Two equal motors in a robot wrist each drive a toothed belt, and both use this pulley. Distances are from the motor's mounting face.
- Shaft: 14 mm, 30 mm long, with a 5 mm key.
- Belts: HTD 5M, 9 mm wide, running from 24 to 33 mm. One is 825 mm long, to a 38-tooth pulley; the other is 800 mm, to a 28-tooth pulley. Both centre distances are 330 mm. Each of those two pulleys has one flange, on the cover side, from 33.5 to 35 mm.
- Motor screw heads, 8.5 mm wide on a 75 mm circle, stand up to 18 mm.
- A cover closes the space at 40 mm.
- Peak torque 2.5 N m, reversing, up to 6,000 rpm.
- Endless belts are slipped on from the free end, with the motor slid forward.
- 800 a year.

The belts decide the teeth. The 800 mm belt less twice 330 mm leaves 140 mm, which is 28 pitches round two equal pulleys. The 825 mm belt gives the same 28 against 38.

Peak belt pull is only 2.5 / 0.0223 = 112 N, so aluminium is enough, and it keeps the motor's inertia low. I turn the blank from 6061-T6, mill the grooves and anodise them against wear.

The toothed part is 43.4 mm across and 11 mm long, 1 mm more than the belt on each side. It has one flange, 48 mm across, on the motor side. The free end stays open so the belt can slip on; the flange of the other pulley keeps it from running off there.

A hub 28 mm across and 10 mm long reaches back toward the motor. An M4 set screw in the hub presses on the key. The pulley ends at 34 mm, 6 mm short of the cover.

CAD program (FreeCAD, mm):

```python
"""Motor pulley. The motor's mounting face lies at z = 76, and z points away from the motor."""

import math
import FreeCAD as App
import Part
from FreeCAD import Vector

KEY_WIDTH, KEY_DEPTH = 5, 2.3  # DIN 6885: width, depth in the hub
LEAD_IN = 0.5
SHAFT = 14
BELT_PITCH = 5
PULLEY_END = 111
SMALL_TEETH = 28
GROOVE_DEPTH, GROOVE_ROOT_R, GROOVE_FLANK, GROOVE_TIP_R = 2.16, 1.56, 7, 0.48  # pulley groove HTD 5M
SMALL_PULLEY_D = round(SMALL_TEETH * BELT_PITCH / math.pi - 1.14, 2)
HUB_D, FLANGE_D = 28, 48
START, FLANGE_START, TEETH_START, END = 87, 97, 99, PULLEY_END - 1
SET_SCREW_D, SET_SCREW_Z = 4, 92


def polar(radius, angle, centre=Vector(0, 0, 0)):
    a = math.radians(angle)
    return centre + Vector(radius * math.cos(a), radius * math.sin(a), 0)


def spun(points):
    """A solid of revolution about z, from radii and stations."""
    corners = [Vector(r, 0, z) for r, z in points]
    face = Part.Face(Part.makePolygon(corners + corners[:1]))
    return face.revolve(Vector(0, 0, 0), Vector(0, 0, 1), 360)


def groove_side(d):
    """One side of an HTD 5M groove on +x: its bottom, both ends of its flank, and the middle and end of the round of the tip."""
    bottom = d / 2 - GROOVE_DEPTH
    centre, between = bottom + GROOVE_ROOT_R, GROOVE_ROOT_R + GROOVE_TIP_R
    slope = math.radians(GROOVE_FLANK)
    flank = math.sqrt((d / 2 - GROOVE_TIP_R) ** 2 - (between - centre * math.sin(slope)) ** 2) - centre * math.cos(slope)
    low = polar(GROOVE_ROOT_R, 90 + GROOVE_FLANK, Vector(centre, 0, 0))
    high = polar(flank, GROOVE_FLANK, low)
    tip = polar(GROOVE_TIP_R, 90 + GROOVE_FLANK, high)
    rim_angle = math.degrees(math.atan2(tip.y, tip.x))
    middle = polar(GROOVE_TIP_R, (GROOVE_FLANK - 90 + rim_angle) / 2, tip)
    return Vector(bottom, 0, 0), low, high, middle, polar(d / 2, rim_angle)


def groove_tools(count, d, start, end):
    bottom, low, high, middle, rim = groove_side(d)
    low2, high2, middle2, rim2 = [Vector(p.x, -p.y, 0) for p in (low, high, middle, rim)]
    outer = Vector(d, 0, 0)
    curves = [
        Part.Arc(low2, bottom, low),
        Part.LineSegment(low, high),
        Part.Arc(high, middle, rim),
        Part.LineSegment(rim, outer),
        Part.LineSegment(outer, rim2),
        Part.Arc(rim2, middle2, high2),
        Part.LineSegment(high2, low2),
    ]
    groove = Part.Face(Part.Wire([c.toShape() for c in curves]))
    groove.translate(Vector(0, 0, start))
    tool = groove.extrude(Vector(0, 0, end - start))
    return [tool.rotated(Vector(0, 0, 0), Vector(0, 0, 1), 360 * k / count) for k in range(count)]


# half section, with a lead-in on every edge that stands out
hub_r, flange_r, teeth_r, bore_r = HUB_D / 2, FLANGE_D / 2, SMALL_PULLEY_D / 2, SHAFT / 2
pulley = spun([
    (hub_r - LEAD_IN, START),
    (hub_r, START + LEAD_IN),
    (hub_r, FLANGE_START),
    (flange_r - LEAD_IN, FLANGE_START),
    (flange_r, FLANGE_START + LEAD_IN),
    (flange_r, TEETH_START - LEAD_IN),
    (flange_r - LEAD_IN, TEETH_START),
    (teeth_r, TEETH_START),
    (teeth_r, END - LEAD_IN),
    (teeth_r - LEAD_IN, END),
    (bore_r + LEAD_IN, END),
    (bore_r, END - LEAD_IN),
    (bore_r, START + LEAD_IN),
    (bore_r + LEAD_IN, START),
])

# keyway
pulley = pulley.cut(Part.makeBox(bore_r + KEY_DEPTH, KEY_WIDTH, END - START, Vector(0, -KEY_WIDTH / 2, START)))

# set screw, into the keyway. Threads are plain, at their major diameter.
key_top = bore_r + KEY_DEPTH - 0.2
pulley = pulley.cut(Part.makeCylinder(SET_SCREW_D / 2, hub_r + 1 - key_top, Vector(key_top, 0, SET_SCREW_Z), Vector(1, 0, 0)))

# belt grooves
pulley = pulley.cut(groove_tools(SMALL_TEETH, SMALL_PULLEY_D, TEETH_START, END))

result = pulley.removeSplitter()
Part.show(result)
```
